- Front half of a seal-less acid pump's housing. It leads liquid in along the axis and out upward, and holds the front end of a fixed spindle.
- Datum: pump axis and rear joint face; distances run forward.
- Rear casing: spigot 103.6 mm across, 4 mm long; O-ring 104 × 3 on the joint face; five M5 bolts on a 120 mm circle, first at the top.
- Impeller: 95 mm across, front face at 20.5 mm; neck 38.5 mm across, reaching 30 mm; eye 32.6 mm. Floats 0.6 mm each way, turns anticlockwise seen from the inlet.
- Spindle: 9.9 mm, ends at 30.6 mm; its thrust ring seats at 19.6 mm.
- Ports: G1 nuts, threaded from 2 to 22 mm beyond the shoulders that they seal on. Inlet shoulder at 62 mm. Outlet axis at 16 mm, 42 mm to the right seen from the inlet, shoulder 82 mm above the axis.
- 60 L/min, 2.1 bar, dilute acid, 0 to 80 °C.
- 6,000 a year.

Acid at 80 °C and 6,000 a year point to glass-filled polypropylene, injection moulded, with a side core for the outlet.

The pressure pushes forward with 0.21 × π × 55² = 2.0 kN, or 400 N a bolt. The front wall is therefore 6 mm thick, thinning to about 4 mm near the rim and to 3 mm where the outlet's bore cuts into it, and five outside ribs run from the inlet to the bolts.

The chamber is round, 104 mm across, which leaves 4.5 mm around the impeller. The outlet starts at 19 mm, where 60 L/min flows at 3.5 m/s, and widens to 22 mm to recover pressure.

Three ribs 2.2 mm thick carry the spindle boss. Behind the inlet they stop at 15 mm radius, inside the impeller's eye. The socket is round, so the casing fits however the spindle is turned.

Moulding alone would not hold the neck's running gap. The 39 mm bore is milled in one set-up with the socket, leaving 0.25 mm all round.

The part in FreeCAD (millimetres):

```python
"""Front casing. With stock, as moulded.

The origin is on the pump axis, 31 mm ahead of the rear joint face; z runs rearward and y is up.
"""

import FreeCAD as App
import Part
from FreeCAD import Vector
from math import radians, sin, tan

DRAFT = tan(radians(0.6))
M5_CLEAR = 5.5
FLANGE_HUB = 26
G1 = 33.25
NOZZLE_END = 4.5
CASING_X = 57
JOINT_X = 88
CASING_R = 67.5
RECESS_R = 54
RECESS = 2
WALL = 4
FRONT_WALL, TAPER_R, EDGE_WALL, CORNER_R, RIB_BLEND = 6, 40, 3.7, 2, 20  # the front wall thins toward the bolt bosses
OUTLET_X, OUTLET_OFFSET, OUTLET_H, OUTLET_D, OUTLET_BORE, THROAT = 72, 42, 108, 29, 22, 19
BOLTS = 5
BOLT_R = 60
CHAMBER_R, INLET_BORE, EYE_D, BOSS_X, BOSS_D = 52, 24, 38, 55, 17
NECK_X = 58
NECK_BORE = 39
NECK_ROOM = 1.5
IMPELLER_X = 75
SOCKET_D = 10
SOCKET = 11
SOCKET_ROOM = 0.8
LEAD_IN = 1.5
THRUST_T = 3
FLOAT = 0.6
FRONT_SEAT_X = IMPELLER_X - 2 * THRUST_T - FLOAT
OUTLET = App.Placement(Vector(-OUTLET_OFFSET, 0, OUTLET_X - CASING_X), App.Rotation(Vector(1, 0, 0), -90))


def outline(*corners):
    """A face on the XZ plane through corners (x, z), or (x, z, fillet radius). The first and last stay sharp."""
    points = [Vector(c[0], 0, c[1]) for c in corners]
    edges = []
    last = points[-1]
    for i, corner in enumerate(corners):
        point = points[i]
        if len(corner) == 3:
            radius = corner[2]
            before = (points[i - 1] - point).normalize()
            after = (points[i + 1] - point).normalize()
            half = before.getAngle(after) / 2
            start = point + before * (radius / tan(half))
            middle = point + (before + after).normalize() * (radius / sin(half) - radius)
            end = point + after * (radius / tan(half))
            edges.append(Part.LineSegment(last, start).toShape())
            edges.append(Part.Arc(start, middle, end).toShape())
            last = end
        else:
            edges.append(Part.LineSegment(last, point).toShape())
            last = point
    return Part.Face(Part.Wire(edges))


def turned(*corners):
    """A body about z, from its half section (r, z)."""
    return outline(*corners).revolve(Vector(0, 0, 0), Vector(0, 0, 1), 360)


def ring(bore, d, length, z=0):
    return turned((bore / 2, z), (d / 2, z), (d / 2, z + length), (bore / 2, z + length))


def bar(r1, r2, width, z, height, taper):
    """A bar along x from r1 to r2, narrowing by taper degrees from z over height."""
    wires = []
    for level, inset in ((z, 0), (z + height, abs(height) * tan(radians(taper)))):
        x1, x2, y = r1 + inset, r2 - inset, width / 2 - inset
        wires.append(Part.makePolygon([Vector(x1, -y, level), Vector(x2, -y, level), Vector(x2, y, level),
                                       Vector(x1, y, level), Vector(x1, -y, level)]))
    return Part.makeLoft(wires, True, True)


def around(shape, count):
    """Copies of a shape about z, the first turned from +x to +y."""
    return Part.makeCompound([shape.rotated(Vector(0, 0, 0), Vector(0, 0, 1), 90 + i * 360 / count) for i in range(count)])


def rim_coring(width, depth, taper):
    slots = []
    for start, end in (((-50.5, 39.5), (-52.5, 22.8)), ((-33, 46.5), (-33, 53))):
        wires = []
        for z in (0, depth):
            a, b = Vector(start[0], start[1], z), Vector(end[0], end[1], z)
            r = width / 2 - z * tan(radians(taper))
            along = (b - a).normalize() * r
            side = Vector(-along.y, along.x, 0)
            wires.append(Part.Wire([
                Part.LineSegment(a + side, b + side).toShape(),
                Part.Arc(b + side, b + along, b - side).toShape(),
                Part.LineSegment(b - side, a - side).toShape(),
                Part.Arc(a - side, a - along, a + side).toShape(),
            ]))
        slots.append(Part.makeLoft(wires, True, True))
    return Part.makeCompound(slots)


def chamber():
    """The inlet's bore and the room round the impeller."""
    tip, step, floor, back = NOZZLE_END - CASING_X, FLANGE_HUB - CASING_X + 3, RECESS + FRONT_WALL, JOINT_X - CASING_X
    return turned((0, tip), (INLET_BORE / 2 + 0.3, tip), (INLET_BORE / 2, step), (EYE_D / 2 - 0.1, step + 1), (EYE_D / 2 + 0.25, floor - 0.75),
                  (EYE_D / 2 + 1, floor), (TAPER_R, floor), (CHAMBER_R - 0.25, RECESS + EDGE_WALL, CORNER_R), (CHAMBER_R, back), (0, back))


def inlet_core():
    """The free room in the inlet, ahead of the three ribs."""
    step, nose = FLANGE_HUB - CASING_X + 3, BOSS_X - CASING_X
    return turned((0, step - 3), (INLET_BORE / 2 + 1, step - 3), (INLET_BORE / 2, step), (BOSS_D / 2, nose), (0, nose))


stock = 0

back, tip, shoulder = JOINT_X - CASING_X, NOZZLE_END - CASING_X, FLANGE_HUB - CASING_X
nose, seat, eye = BOSS_X - CASING_X, FRONT_SEAT_X - CASING_X, EYE_D / 2
collar, top, neck = OUTLET_H - FLANGE_HUB, OUTLET_H - NOZZLE_END, NECK_X - NECK_ROOM - CASING_X

casing = turned((0, tip), (G1 / 2, tip), (G1 / 2, shoulder), (eye + WALL, shoulder), (eye + WALL + 0.4, 0),
                (CASING_R - back * DRAFT, 0, 1), (CASING_R, back), (0, back))
outlet = turned((0, 0), (OUTLET_D / 2, 0), (OUTLET_D / 2, collar - 3), (eye + WALL, collar - 2.5), (eye + WALL, collar + stock),
                (G1 / 2, collar + stock), (G1 / 2, top), (0, top))
casing = casing.fuse(outlet.transformed(OUTLET.toMatrix()))
casing = casing.cut(turned((eye + WALL + 0.4, 0), (eye + WALL + 0.5, RECESS), (RECESS_R - 0.5, RECESS), (RECESS_R, 0)))

# a rib to each bolt, blended into the inlet
ribs = around(bar(eye + 3, RECESS_R + 3, 2.4, 3, shoulder - 3, 0.6), BOLTS)
ribs = ribs.common(turned((eye + 3.5, 3), (eye + 3.5, shoulder + 1), (eye + WALL + 1, -8, RIB_BLEND), (RECESS_R + 0.5, 0.5), (RECESS_R + 0.5, 3)))
casing = casing.fuse(ribs)

# pockets core out the rim, clear of the outlet
pockets = turned((CHAMBER_R + WALL - 0.3, back), (CHAMBER_R + WALL, 3), (CASING_R - 3.5, 3), (CASING_R - 3.2, back))
pockets = pockets.cut(around(bar(BOLT_R - 6, BOLT_R + 6, 10, 0, back, 0.6), BOLTS))
clearance = outline((-12.7, -back), (-12.2, 12.6, 12), (12.4, 12.6, 12), (12.9, -back)).translated(OUTLET.Base)
pockets = pockets.cut(clearance.extrude(Vector(0, top, 0)))
casing = casing.cut(pockets)

casing = casing.cut(chamber())
casing = casing.cut(rim_coring(2.4, 4.5, 2))  # two small slots thin the rim in front of the outlet
# the outlet widens as a diffuser
casing = casing.cut(Part.makeCone(THROAT / 2, OUTLET_BORE / 2, top, OUTLET.Base, Vector(0, 1, 0)))

# three ribs carry the spindle boss
ribs = around(bar(13.5 - 7.5, 13.5 + 7.5, 2.2, seat, shoulder - seat + 1, -0.6), 3)
ribs = ribs.cut(turned((5, seat), (eye - 4, RECESS), (eye - 3.8, neck - 0.5), (eye + WALL, neck - 0.5), (eye + WALL, seat)))
ribs = ribs.cut(inlet_core())
casing = casing.fuse(ribs)
casing = casing.fuse(turned((0, nose - 4), (3, nose - 3.5), (BOSS_D / 2, nose), (BOSS_D / 2 - 0.2, seat), (0, seat)))

# this socket is round, so the casing goes on however the spindle is turned
socket = turned((0, -SOCKET - SOCKET_ROOM), (SOCKET_D / 2 - stock, -SOCKET - SOCKET_ROOM), (SOCKET_D / 2 - stock / 2, 0), (0, 0))
casing = casing.cut(socket.translated(Vector(0, 0, seat)))
casing = casing.cut(Part.makeCone(SOCKET_D / 2 - LEAD_IN, SOCKET_D / 2 + LEAD_IN, 2 * LEAD_IN, Vector(0, 0, seat - 2 * LEAD_IN)))
if not stock:
    casing = casing.cut(ring(NECK_BORE - 4, NECK_BORE, seat - neck, neck))
casing = casing.cut(around(Part.makeCone(M5_CLEAR / 2, M5_CLEAR / 2 + back * DRAFT, back, Vector(BOLT_R, 0, 0)), BOLTS))

result = casing.removeSplitter()
Part.show(result)
```
